Hold two batteries down in a mower that bounces over rough banks. They stand end to end on foam and together measure 362 × 77 mm; under pressure their tops should lie 171 mm above the tray's floor. Each weighs 6 kg. Allow for a 3 g jolt upward.

Datum: the middle of the pair, on the floor, with x along it and y forward. M6 nuts are fixed in the floor at x = ±199, y = 6.5. The terminals stand on the tops at x = ±14.5 and ±166.5, y = -25, each 12 mm across, and nothing of metal may come within 8 mm of them. A wall touches the batteries at y = 38.5. Batteries are changed in the workshop, from above, with one spanner.

The box is ventilated and may get damp. We need 600 a year.

One strap over both batteries needs two bolts and comes straight out from above. I fold it to a hat from S235 sheet, 2 mm thick and 30 mm wide, weld a flat bar along its top, and powder coat it.

The width follows from the terminals. Centred on the nuts at y = 6.5, the strap's rear edge is at y = -8.5, which is 10.5 mm from the nearest terminal.

Inside it measures 366 mm, so it drops over the 362 mm pair with 2 mm to spare at each end and still stops them from sliding sideways. Its top is 171 mm above the feet. Tightening the bolts until the feet meet the floor squeezes the foam by the right amount, with no torque to judge.

A 3 g jolt on 12 kg is 353 N, or 177 N a bolt. Acting 15 mm from the upright leg, that bends the 30 × 2 mm foot with 2.65 N·m, about 133 MPa. S235 takes it there.

The top needs the bar. Each battery lifts with 177 N at its middle, 93.5 mm from the leg, which bends the middle of the top with 16.5 N·m. In the 30 × 2 mm sheet alone that is about 830 MPa against a yield of 235. Stiff corners would at best halve that, so a plain top bows and the batteries' inner ends jump, terminals and all. The bar is 20 × 4 mm, of S235 and 350 mm long, and lies along the middle of the top's upper face, with fillets on both edges. Together they have a section modulus of 132 mm³, which brings the stress down to 125 MPa, and the middle bows by less than 3 mm.

The model, in build123d:

```python
"""Battery strap. The origin is on the floor, midway between the nuts: 6.5 forward of the middle of the pair."""

from build123d import *

SIDES = (-1, 1)  # left, right
COVER = 2
CLEAR = {3: 3.4, 4: 4.5, 6: 6.6, 8: 9, 10: 11, 12: 12.5}  # clearance holes
BATTERY = (181, 77, 167)
PAD_SQUEEZED = 4
STRAP_W = 30
STRAP_BOLT_X = 199
STRAP_BAR = (350, 20, 4)  # welded along the top, between the bends, to stiffen it


def rounded(*points):
    """A polygon; a corner with a third number is rounded with that radius."""
    with BuildSketch() as shape:
        with BuildLine():
            Polyline([p[:2] for p in points], close=True)
        make_face()
        for u, v, r in (p for p in points if len(p) == 3):
            fillet(shape.vertices().sort_by_distance((u, v))[0], r)
    return shape.sketch


def folded(points, t, r=None):
    """The section of a folded sheet with inside radius r: its metal lies to the left of the points."""
    r, line = r or t, [Vector(p) for p in points]
    left = [(b - a).normalized().rotate(Axis.Z, 90) for a, b in zip(line, line[1:])]
    near, far = [points[0]], [tuple(line[0] + left[0] * t)[:2]]
    for p, a, b in zip(line[1:], left, left[1:]):
        outside, q = a.cross(b).Z > 0, p + (a + b) * (t / (1 + a.dot(b)))
        near.append((p.X, p.Y, r + t * outside))
        far.append((q.X, q.Y, r + t * (not outside)))
    return rounded(*near, points[-1], tuple(line[-1] + left[-1] * t)[:2], *far[::-1])


def drill(plane, points, d, reach=1000):
    """In a part: holes square to the plane, as far as reach to either side."""
    with Locations(*[plane.location * Location(p) for p in points]):
        Cylinder(d / 2, 2 * reach, mode=Mode.SUBTRACT)


x, foot, top = BATTERY[0] + COVER, STRAP_BOLT_X + 11, PAD_SQUEEZED + BATTERY[2]
with BuildPart() as strap:
    extrude(Plane.XZ * folded([(-foot, 0), (-x, 0), (-x, top), (x, top), (x, 0), (foot, 0)], COVER), amount=STRAP_W / 2, both=True)
    with Locations((0, 0, top + COVER + STRAP_BAR[2] / 2)):
        Box(*STRAP_BAR)
    drill(Plane.XY, [(s * STRAP_BOLT_X, 0) for s in SIDES], CLEAR[6], 5)

result = strap.part
```
